A grapple's frame hangs from its rotator's shaft. Design the socket that receives the shaft, 600 a year.

Heights are from the socket's foot, which stands on the frame's top plate.

- Shaft: 49.5 mm, landing on the top plate inside the socket.
- Cross pin: 21.9 mm, through socket and shaft, axis 42 mm up.
- Two leaning frame plates meet the socket between 2 and 13 mm up, each cut to an 85 mm circle. The socket is joined to them and to the top plate.
- Hose ports in the shaft's sides begin 77 mm up and must stay free.
- Load through the pin: 30.6 kN lifting the socket, and 900 N m of twist.
- The shaft is changed in a yard, often dirty.

A thick sleeve, 85 mm outside to suit the frame plates and 50 mm inside, gives the shaft 0.25 mm all round, so it still enters when dirty. A 1.5 mm chamfer at the mouth leads it in. At 73 mm tall, the socket ends 4 mm below the hose ports.

The pin loads each 17.5 mm wall with 15.3 kN upward and 900 N m / 67.5 mm = 13.3 kN sideways, together 20 kN. Over 17.5 x 22 mm that is 53 MPa, easy for S355, which also welds well to the frame. Above the pin 20 mm of wall remains against tearing out, at 15.3 kN / (2 x 20 x 17.5) = 22 MPa.

Everything but the cross hole is round, so it is turned from hollow bar. The 22 mm cross hole is reamed after welding, when the sleeve no longer moves. A 94 mm collar runs round the outside just above the frame plates. It touches neither plate and carries no load, yet it calls for bar of at least 94 mm, and turning the rest down to 85 mm wastes 0.66 kg, 23% of a blank 94 mm outside and 50 mm inside. The collar should be left off, at a plain 85 mm, before the bar is ordered.

The model, in CadQuery:

```python
"""Socket."""

import cadquery as cq

TOP_Z = 166
TOP_T = 12
SOCKET_D, SOCKET_TOP, SOCKET_BORE = 85, 251, 50
COLLAR_D, COLLAR_Z = 94, (17, 21, 24, 28)  # the collar's diameter, and its corners' heights over the foot
CROSS_Z = 220
CROSS_D = 22
SOCKET_L = SOCKET_TOP - TOP_Z - TOP_T
SOCKET = [
    (SOCKET_BORE, 0),
    (SOCKET_D, 0),
    *zip((SOCKET_D, COLLAR_D, COLLAR_D, SOCKET_D), COLLAR_Z),
    (SOCKET_D, SOCKET_L),
    (SOCKET_BORE, SOCKET_L),
]

piece = (
    cq.Workplane("XZ")
    .polyline([(d / 2, z) for d, z in SOCKET])
    .close()
    .revolve(360, (0, 0, 0), (0, 1, 0))
)
piece = piece.faces("<Z").edges().chamfer(1)
piece = piece.faces(">Z").edges(cq.selectors.RadiusNthSelector(0)).chamfer(1.5)
piece = piece.faces(">Z").edges(cq.selectors.RadiusNthSelector(-1)).chamfer(1)

cross = (
    cq.Workplane("YZ", origin=(0, 0, CROSS_Z - TOP_Z - TOP_T))
    .circle(CROSS_D / 2)
    .extrude(SOCKET_D / 2 + 1, both=True)
)

result = piece.cut(cross)
```
